Inside a lift mast runs a slide; outside hangs a film carriage, and this part joins them through a slot 43 mm wide. Let y start at the slide plate's outer face and z at its lower edge; the plate is 284 mm high. The mast's wall lies at y 61 to 64. Two 25 mm roller bars cross at y 38, z 47 and 237. The carriage's 5 mm back plate begins at y 74 and has 6.6 mm holes at y 88, z 40, 95, 189 and 244. A cable bundle 13 mm thick comes through a window in the slide plate at z 110 to 180 and must cross to the other side of this part. The carriage weighs 600 N, centred at y 290 and 150 mm behind the joint face; a caught fall may multiply that by ten. 300 a year, indoors.

A flat plate standing upright in the slot is the simplest bridge. It is stiff against the carriage's weight and needs only 10 mm of the slot's width. S235, laser-cut, can be welded to the slide plate and the roller bars.

The plate is 244 mm high and reaches out to y 106. A notch from the root to y 56, as high as the slide plate's window, lets the cables cross and leaves two legs, 90 and 84 mm high.

The carriage's weight behind the joint twists the plate with 600 × 0.15 = 90 Nm. The legs' middles are 157 mm apart, so each bends under about 570 N, with 16 Nm at its ends. Beside a bar hole 59 mm of height remains, and even there 16 Nm gives only 16 MPa, or about 160 MPa in a caught fall, still below the yield of S235.

The bar holes are 25.25 mm, for welding. Four M6 threads through the full 10 mm take the carriage's screws, so no nuts are needed.

The model, in CadQuery:

```python
"""Slide arm.

Here the slide plate's outer face lies at y 36 and its lower edge at z 55; take these off to get the brief's y and z."""

import cadquery as cq

WELD_GAP = 0.25
RAIL_Y = 74
SLIDE_Y = (26, 36)
ARM_X = (214, 224)
ARM_Y = 142
ARM_Z = (75, 319)
ROLLER_Z = (102, 292)
ROLLER_BAR = (25, 113)
CABLE_GAP_Z, ARM_SCREWS = (165, 235), [(124, z) for z in (95, 150, 244, 299)]


root, (low, high), (a, b) = SLIDE_Y[1], ARM_Z, CABLE_GAP_Z
thickness = ARM_X[1] - ARM_X[0]

cable_gap = (
    cq.Workplane("YZ", origin=(ARM_X[0], 0, 0))
    .moveTo(root, a)
    .rect(92 - root, b - a, centered=False)
    .extrude(thickness)
    .edges("|X and >Y")
    .fillet(12)
)

arm = (
    cq.Workplane("YZ", origin=(ARM_X[0], 0, 0))
    .moveTo(root, low)
    .rect(ARM_Y - root, high - low, centered=False)
    .extrude(thickness)
    .edges("|X and >Y")
    .fillet(8)
    .cut(cable_gap)
)

roller_holes = (
    cq.Workplane("YZ", origin=(ARM_X[0], 0, 0))
    .pushPoints([(RAIL_Y, z) for z in ROLLER_Z])
    .circle((ROLLER_BAR[0] + WELD_GAP) / 2)
    .extrude(thickness)
)
screw_holes = (
    cq.Workplane("YZ", origin=(ARM_X[0], 0, 0))
    .pushPoints(ARM_SCREWS)
    .circle(6 / 2)
    .extrude(thickness)
)

result = arm.cut(roller_holes).cut(screw_holes)
```
